Inside a hexagonal steel pedestal, 726 mm across its inner flats, this part carries a slewing ring with a 718 mm outer ring and 24 M16 threads on 678 mm, under 16.5 kN m of tilting and about 25 kN of weight. From the ring's axis, with 0 degrees through a corner of the hexagon, two gear drives hang below at radius 225, at -30 and -120 degrees, each with a 100 mm pinion passing up, 4 mm of mesh adjustment either way and six M12 screws (100 mm either side, at -50, 0 and 50 radially); a felt pinion and a limit switch, also with 100 mm gears, come up at the same radius at 173.3 and 126.7 degrees. Cables pass the centre in a bush of 115 mm, the 36 bolts of the turning inner ring, on 584 mm, are tightened from below, and 20 are needed a year. Each drive has a jack block that sets its mesh, on two M8 screws 95.5 mm inward of the drive's axis and 20 mm either side. The felt pinion's plate and the limit switch hang on two M8 each, 70 mm either side of their axes, square to the radius. The bush has three M6 on 136 mm, one of them at 90 degrees, and an M6 grease nipple feeds the ring's grease way from below, on 678 mm at -30 degrees, midway between two of the ring's threads.

Ring and drives sit on one plate, so one drilling set-up brings gear and pinions within reach of the mesh adjustment. It is S355, flame cut, ground to 29.5 mm and welded into the pedestal before the ring's seat is cut. The outline is 0.1 mm smaller all round than the shell, with its corners cut back 25 mm.

A 3 mm recess, 0.2 mm larger than the ring, centres it. The tilting pulls each M16 with 4 x 16.5 / (24 x 0.678) = 4 kN, which is little for that size.

The four gear windows are 112 mm. A 100 mm pinion moved 4 mm off centre still clears by 2. The thickness gives the drives' M12 screws deep threads.

One 30 mm hole at radius 292 serves all 36 inner bolts, since each comes past it as the ring turns. The middle hole is 116 mm for the bush.

The part in CadQuery (millimetres):

```python
"""Ring seat."""

import math
import cadquery as cq


def row(count, pitch, middle=0):
    return [middle + (k - (count - 1) / 2) * pitch for k in range(count)]


def grid(xs, ys):
    return [(x, y) for x in xs for y in ys]


def polar(radius, angle):
    return radius * math.cos(math.radians(angle)), radius * math.sin(math.radians(angle))


def circle_of(count, diameter, first=0):
    return [polar(diameter / 2, first + 360 * k / count) for k in range(count)]


def turned(points, angle, to=(0, 0)):
    c, s = polar(1, angle)
    return [(to[0] + c * x - s * y, to[1] + s * x + c * y) for x, y in points]


CLEAR = {4: 4.5, 5: 5.5, 6: 6.6, 8: 9, 10: 11, 12: 13.5, 16: 17.5, 20: 22}  # ISO 273, medium
GROUND = 0.5  # what grinding takes off a plate's two faces together, or off a pad
FIT_UP = 0.1  # round a plate that a shell is clamped onto and welded to; the welder bridges up to 1.5
PLATE_WIDTH, PLATE_SLOT_X = 150, 100
PLATE_WINDOW = 112  # for the pinion, in the piece that the plate is screwed to
SLEW_MODULE, SLEW_TEETH = 5, 18
MESH_ADJUST = 8
JACK_W = 25
JACK_HOLES = grid((-20, 20), (0,))
FELT_TEETH = 18
BUSH_HOLE = 116
BUSH_SCREWS = circle_of(3, 136, 90)


def pitch_radius(teeth):
    return SLEW_MODULE * teeth / 2


DRIVE_SCREWS = grid((-PLATE_SLOT_X, PLATE_SLOT_X), row(3, 50))
JACK_Y = -(PLATE_WIDTH + JACK_W) / 2 - MESH_ADJUST
JACK_SCREWS = turned(JACK_HOLES, 0, (0, JACK_Y))

PEDESTAL_HALF = 375
SHELL_T = 12
HATCH_ANGLE = -30
RECESS = 3
RING_OD = 718
RING_TEETH = 108
RING_PLAY = 0.2
RING_OUTER_CIRCLE = 678
RING_INNER_CIRCLE = 584
RING_KEY_HOLE = 30
RING_OUTER_HOLES = circle_of(24, RING_OUTER_CIRCLE, 7.5)
SEAT_T, SEAT_RECESS_IN, SEAT_CORNER = 30 - GROUND, 616, 25
SLEW_DRIVE_R = pitch_radius(RING_TEETH) - pitch_radius(SLEW_TEETH)
SLEW_DRIVE_ANGLES = (HATCH_ANGLE, HATCH_ANGLE - 90)
SLEW_DRIVES_AT = [polar(SLEW_DRIVE_R, a) for a in SLEW_DRIVE_ANGLES]
SLEW_FELT_ANGLE, SLEW_LIMIT_ANGLE = (HATCH_ANGLE + 180 + teeth * 360 / RING_TEETH for teeth in (7, -7))
SLEW_FELT_AT, SLEW_LIMIT_AT = (polar(pitch_radius(RING_TEETH - FELT_TEETH), a) for a in (SLEW_FELT_ANGLE, SLEW_LIMIT_ANGLE))
WINDOW_PLATE_HOLES = grid((0,), (-70, 70))
RING_GREASE_AT, RING_KEY_AT = polar(RING_OUTER_CIRCLE / 2, HATCH_ANGLE), polar(RING_INNER_CIRCLE / 2, HATCH_ANGLE + 180)


def drive_threads(at, angle):
    return {12: turned(DRIVE_SCREWS, angle, at), 8: turned(JACK_SCREWS, angle, at)}


SEAT_THREADS = {thread: [p for at, a in zip(SLEW_DRIVES_AT, SLEW_DRIVE_ANGLES) for p in drive_threads(at, a - 90)[thread]]
                for thread in (12, 8)}
SEAT_THREADS[8] += turned(WINDOW_PLATE_HOLES, SLEW_FELT_ANGLE, SLEW_FELT_AT) + turned(WINDOW_PLATE_HOLES, SLEW_LIMIT_ANGLE, SLEW_LIMIT_AT)
SEAT_THREADS[6] = BUSH_SCREWS + [RING_GREASE_AT]

seat = (
    cq.Workplane("XY")
    .polygon(6, 2 * (PEDESTAL_HALF - SHELL_T - FIT_UP) / math.cos(math.radians(30)))
    .extrude(SEAT_T)
    .edges("|Z")
    .chamfer(SEAT_CORNER)
    .faces(">Z")
    .workplane(origin=(0, 0, SEAT_T))
    .pushPoints([(0, 0)])
    .hole(BUSH_HOLE)
    .pushPoints([*SLEW_DRIVES_AT, SLEW_FELT_AT, SLEW_LIMIT_AT])
    .hole(PLATE_WINDOW)
    .pushPoints(RING_OUTER_HOLES)
    .hole(CLEAR[16])
    .pushPoints([RING_KEY_AT])
    .hole(RING_KEY_HOLE)
)
for thread, points in SEAT_THREADS.items():
    seat = seat.pushPoints(points).hole(thread)

recess = (
    cq.Workplane("XY", origin=(0, 0, SEAT_T))
    .circle((RING_OD + RING_PLAY) / 2)
    .circle(SEAT_RECESS_IN / 2)
    .extrude(-RECESS)
)

result = seat.cut(recess)
```
